The pump's shaft seal has a ceramic ring that must turn with the shaft but slide along it as its face wears. This part turns it and also backs its spring. Measure rearward from the shaft's shoulder, where an 18 mm ring clamps the part. The shaft ahead of the shoulder is 11.9 mm across with flats 8.9 mm apart, and a wire ring's groove ends 1.5 mm ahead of the shoulder. The ceramic ring, 26 mm across, has two opposite slots, 4.4 mm wide, open at its rim and 10.9 mm from the axis at their floor. They run from 10.2 to 16.2 mm, and the fixed seat's face is at 17.2 mm. The spring is 18.4 mm outside and 14.5 mm long when free, and pushes on a loose 21 x 1 mm washer. Face friction reaches about 0.2 N m at 16 bar. Cold drinking water, 20,000 a year.

A 19 mm disc with two bent tabs does the whole job in one stamping from 1.5 mm 304 sheet, which just fills the space between shoulder and wire ring. Its 12 mm hole has flats 9 mm apart, so the shaft drives it without a key. The disc is flat out to 9.7 mm radius where the tabs begin, enough for the spring.

The tabs are 4 mm wide, with 0.2 mm of play each side, so the ceramic ring can slide. Their inner faces, 11.2 mm from the axis, clear the loose washer by 0.7 mm. Each pushes with 200/(2 x 11.95) = 8.4 N; even at the tip that is 8.4 x 16.2/4 = 34 MPa in the tab.

They reach 16.2 mm behind the shoulder, 1 mm short of the fixed seat. Free spring and washer take 15.5 mm, so the tips are 0.7 mm into their slots before the spring pushes back. Each tip is chamfered to 1.6 mm wide, to find its slot.

The part in build123d (millimetres):

```python
"""Seal driver. z runs rearward from the disc's front face, 1.5 mm ahead of the shaft's shoulder; names in _X count from the pump's inlet face."""

from build123d import *

STAGES, STAGE_X, STAGE_PITCH = 3, 52, 18
PLATE_T = 1
CUP_T = 0.8
SHROUD_Z = 5
BLADE_H = 4
HUB_D = 12
HUB_FLATS = 9
STOP_L = 2.5
DRIVER_T = 1.5
HUB_Z = SHROUD_Z + CUP_T + BLADE_H
STAGE_XS = [STAGE_X + k * STAGE_PITCH for k in range(STAGES)]
DRIVER_X = STAGE_XS[-1] + HUB_Z + PLATE_T + STOP_L
SEAL_X = 120
TAB_R, TAB_W, TAB_L, TAB_POINT, DRIVER_D = 11.2, 4, SEAL_X - 1 - DRIVER_X, 1.2, 19
UP = (Align.CENTER, Align.CENTER, Align.MIN)
CUT, KEEP = Mode.SUBTRACT, Mode.INTERSECT


def flatted(d, flats):
    with BuildSketch() as sketch:
        Circle(d / 2)
        Rectangle(flats, 2 * d, mode=KEEP)
    return sketch.sketch


r = TAB_R + DRIVER_T / 2
with BuildPart() as part:
    with BuildSketch(Plane.XZ):
        with BuildLine():
            FilletPolyline((-r, TAB_L), (-r, DRIVER_T / 2), (r, DRIVER_T / 2), (r, TAB_L), radius=1.5 * DRIVER_T)
        trace(line_width=DRIVER_T)
    extrude(amount=TAB_W / 2, both=True)
    chamfer(part.edges().filter_by(Axis.X).group_by(Axis.Z)[-1], TAB_POINT)
    Cylinder(DRIVER_D / 2, DRIVER_T, align=UP)
    extrude(flatted(HUB_D, HUB_FLATS), DRIVER_T, mode=CUT)

result = part.part
```
